An encoder's code disc, 0.2 mm thick with an 8 mm bore, has to turn with a motor's shaft in the middle of a sensor slot 1.8 mm wide. The shaft's tail is 5 mm in diameter and 7 mm long and starts at a 10 mm shoulder; the slot's middle lies 4.65 mm from that shoulder. The disc's 200 lines lie between 10 and 12 mm from the axis, the sensor's body begins at 9.2 mm, speed reaches 2,250 rpm, the load is negligible, and 4,000 motors a year are fitted.

What counts is that the disc runs true and at the right height. Brass C360 turns cleanly, and spigot, seat and bore are made in one chucking.

One end rests on the shaft's shoulder, and the disc's seat is 4.55 mm from it. That puts the middle of the disc at 4.65 mm, with 0.8 mm free on each side in the slot.

The bore is 5.02 mm and the spigot 7.98 mm. Together these plays put the disc at most 0.02 mm off centre, against 0.086 mm for a quarter of a line pitch at 11 mm radius. Both joints are bonded, as no room or load calls for screws.

The hub is 6.5 mm long, nearly the whole tail, for bonding area. At 12 mm outside it supports the disc, leaves the lines free and stays 3.2 mm from the sensor.

The part in build123d (millimetres):

```python
"""Disc hub.

Z runs from the spigot's free end toward the shaft's shoulder, on which the hub rests at z = 6.5.
Names that end in _y are stations along the motor's axis, counted the same way.
"""

from build123d import *

recess_y = 558
rotor_y, tail_d, tail_l = 551.2, 5, 7
module_slot_at = 4.45
disc_bore = 8
disc_t = 0.2
disc_y = recess_y - module_slot_at - disc_t / 2
disc_hub_d, disc_hub_l, disc_play = 12, 6.5, 0.02
disc_hub_y = rotor_y + tail_l - disc_hub_l


def turned(*outline):
    """Half section (diameter, z) for a revolve about Z."""
    with BuildSketch(Plane.XZ) as half:
        Polygon(*[(d / 2, z) for d, z in outline], align=None)
    return half.sketch


def disc_hub_outline():
    spigot, bore, seat = disc_bore - disc_play, tail_d + disc_play, disc_y + disc_t - disc_hub_y
    return ([(spigot - 0.6, 0), (spigot, 0.3), (spigot, seat), (disc_hub_d, seat), (disc_hub_d, disc_hub_l - 0.3), (disc_hub_d - 0.6, disc_hub_l)],
            [(bore + 0.6, disc_hub_l), (bore, disc_hub_l - 0.3), (bore, 0)])


outside, inside = disc_hub_outline()
with BuildPart() as hub:
    revolve(turned(*outside, *inside), Axis.Z)

result = hub.part
```
